This rod carries a leather-cutting blade up and down by 1.5 mm, 300 times a second, while a tube around it turns it to steer. Heights run from its lower end. The blade, 0.63 mm thick, must lie on the axis and is held by an M2.5 screw at 4 mm. Bronze bushes of 8 mm bore guide the rod from 9 to 21 and from 59 to 71 mm. A 3 mm cross pin at 33 mm brings the steering torque of 0.9 N m. From 77.5 mm up, a hardened spool with a 6 mm bore, 25 mm long, must swivel freely; a 9 mm washer and an M3 screw keep it on. Rod and spool shake with about 135 N. 200 a year.

Two running fits set the diameters. In the 8 mm bushes the rod is 7.96 mm, and in the spool's 6 mm bore the neck is 5.97. The shoulder between them takes the drive's push. I make the neck 25.04 mm long, so the washer clamps on the rod's end and the 25 mm spool keeps 0.04 mm to swivel.

At 300 strokes a second a soft rod would soon wear loose, so it is made of shaft steel and hardened. Bar bought hard won't do: only its skin is hard, often less deep than the 1 mm a side that comes off for the neck. So the rod is turned, milled, drilled and tapped soft, then hardened, and last ground on its diameters and on the neck's length.

No wheel can grind a sharp corner between neck and shoulder. It would leave a radius of about 0.2 mm, which would hold the spool's square edge off the shoulder and use up the 0.04 mm of play. So the wheel runs out into a round relief groove, turned while the rod is soft and, after grinding, 0.3 mm deep into both neck and shoulder. The spool still stands on a ring 0.7 mm wide, or 16 mm², which 135 N loads with 8.5 MPa.

The blade's seat is a flat 9 mm long, milled 0.315 mm past the axis: half a blade thickness, which puts the blade on the centre line. A 3 mm cross hole takes the pin.

Strength is ample. Around the M3 thread the neck has 21 mm² left, and even the full 135 N gives only 6 MPa of plain pull. The groove leaves a core of 5.37 mm, or 23 mm², and there bending counts for more: the drive pushes on the spool's rim, up to 10 mm off the axis. That makes 1.35 N m and 89 MPa. Even tripled by the notch, it stays well below what hardened shaft steel bears stroke after stroke.

The part in build123d (millimetres):

```python
"""Knife rod, upright on its own axis. z counts from the cutting bed, so the rod's lower end lies at z = 29."""

from build123d import *

RIGHT = (1, 0, 0)
BACK = (0, 1, 0)
FRONT = (0, -1, 0)
UP = (0, 0, 1)
PITCH = {2.5: 0.45, 3: 0.5, 4: 0.7, 5: 0.8, 6: 1, 8: 1.25, 10: 1.5, 16: 2}  # ISO 261 coarse
BED = 800
BEAM_Y = 1180
KNIFE_X = 710
KNIFE_AHEAD = 98.5
ROD_D = 8
DRIVE_PIN_Z = 62
RELIEF = 0.3  # radius of the groove that the grinding wheel runs out into
BLADE_T, BLADE_SCREW_Z, BLADE_SEAT_Z, ROD_ZS, SPOOL_ZS, SPOOL_BORE = 0.63, 33, 38, (29, 131.54), (106.5, 131.5), 6


def at(origin, z=UP, x=None):
    """The place whose z axis points along z, and whose x axis along x."""
    return Plane(origin=origin, x_dir=x or (BACK if z[0] else RIGHT), z_dir=z).location


def pair(pitch, middle=0):
    return (middle - pitch / 2, middle + pitch / 2)


class Screws:
    """Like screws: each bears at one of the seats, passes through grip, and ends in a thread, or in a clinch nut behind a sheet so thick."""

    def __init__(self, kind, d, length, grip, way, points, places=(Location(),), sheet=0):
        self.kind, self.d, self.length, self.grip, self.sheet = kind, d, length, grip, sheet
        self.seats = [place * at(point, way) for place in places for point in points]
        self.name, self.copies, self.nuts = f"{kind} screw M{d}x{length}", [], []

    def seen_from(self, place):
        return [place.inverse() * seat for seat in self.seats]


HERE = Location()
BEAM = Pos(0, BEAM_Y, BED)
HEAD = BEAM * Pos(KNIFE_X, -KNIFE_AHEAD, 0)
SPOOL_SCREW = Screws("Cap", 3, 8, 0.8, UP, [(0, 0, ROD_ZS[1] + 0.8)], [HEAD])
BLADE_SCREW = Screws("Cap", 2.5, 4, BLADE_T, FRONT, [(0, -BLADE_T / 2, BLADE_SCREW_Z)], [HEAD])


def block(xs, ys, zs, mode=Mode.ADD):
    with Locations((sum(xs) / 2, sum(ys) / 2, sum(zs) / 2)):
        Box(abs(xs[1] - xs[0]), abs(ys[1] - ys[0]), abs(zs[1] - zs[0]), mode=mode)


def notch(xs, ys, zs):
    block(xs, ys, zs, Mode.SUBTRACT)


def boss(d, points, way, length, mode=Mode.ADD):
    with Locations(*[at(point, way) for point in points]):
        Cylinder(d / 2, length, align=(Align.CENTER, Align.CENTER, Align.MIN), mode=mode)


def bore(d, points, way, length):
    boss(d, points, way, length, Mode.SUBTRACT)


def outline(points, radius=0):
    """A polygon with rounded corners; a third number is that corner's own radius."""
    with BuildSketch() as sketch:
        Polygon(*[p[:2] for p in points], align=None)
        for p in points:
            if r := p[2] if len(p) > 2 else radius:
                fillet(sketch.vertices().sort_by_distance((*p[:2], 0))[0], r)
    return sketch.sketch


def lathe(profile, mode=Mode.ADD):
    """Revolves a profile of (diameter, z) about Z."""
    revolve(Plane.XZ * outline([(d / 2, z) for d, z in profile]), Axis.Z, mode=mode)


def sink(seats, d, start, end):
    """Cuts a bore under each seat, from start to end below it."""
    with Locations(*[place * Pos(0, 0, -(start + end) / 2) for place in seats]):
        Cylinder(d / 2, end - start, mode=Mode.SUBTRACT)


def tap(*sets, place=HERE, through=0):
    """Tapped holes for these screws: blind, two pitches past the tip and drilled two more, or through a wall so thick."""
    for s in sets:
        pitch, seats = PITCH[s.d], s.seen_from(place)
        if through:
            sink(seats, s.d, s.grip - 3 * (s.kind == "Set") - 0.01, s.grip + through + 0.01)
        else:
            sink(seats, s.d, s.grip - 0.01, s.length + 2 * pitch)
            sink(seats, s.d - pitch, s.grip, s.length + 4 * pitch)


(z0, z1), d, neck = ROD_ZS, ROD_D - 0.04, SPOOL_BORE - 0.03
with BuildPart() as rod:
    lathe([(0, z0), (d - 0.8, z0), (d, z0 + 0.4), (d, SPOOL_ZS[0]), (neck, SPOOL_ZS[0]), (neck, z1 - 0.4), (neck - 0.8, z1), (0, z1)])
    with Locations((0, 0, SPOOL_ZS[0])):  # relief in the corner between neck and shoulder, so that the spool seats squarely
        Torus(neck / 2, RELIEF, mode=Mode.SUBTRACT)
    notch(pair(ROD_D), (-ROD_D, BLADE_T / 2), (z0, BLADE_SEAT_Z))  # the blade's seat
    bore(3, [(-ROD_D / 2, 0, DRIVE_PIN_Z)], RIGHT, ROD_D)
    tap(BLADE_SCREW, place=HEAD, through=ROD_D / 2)
    tap(SPOOL_SCREW, place=HEAD)

result = rod.part
```
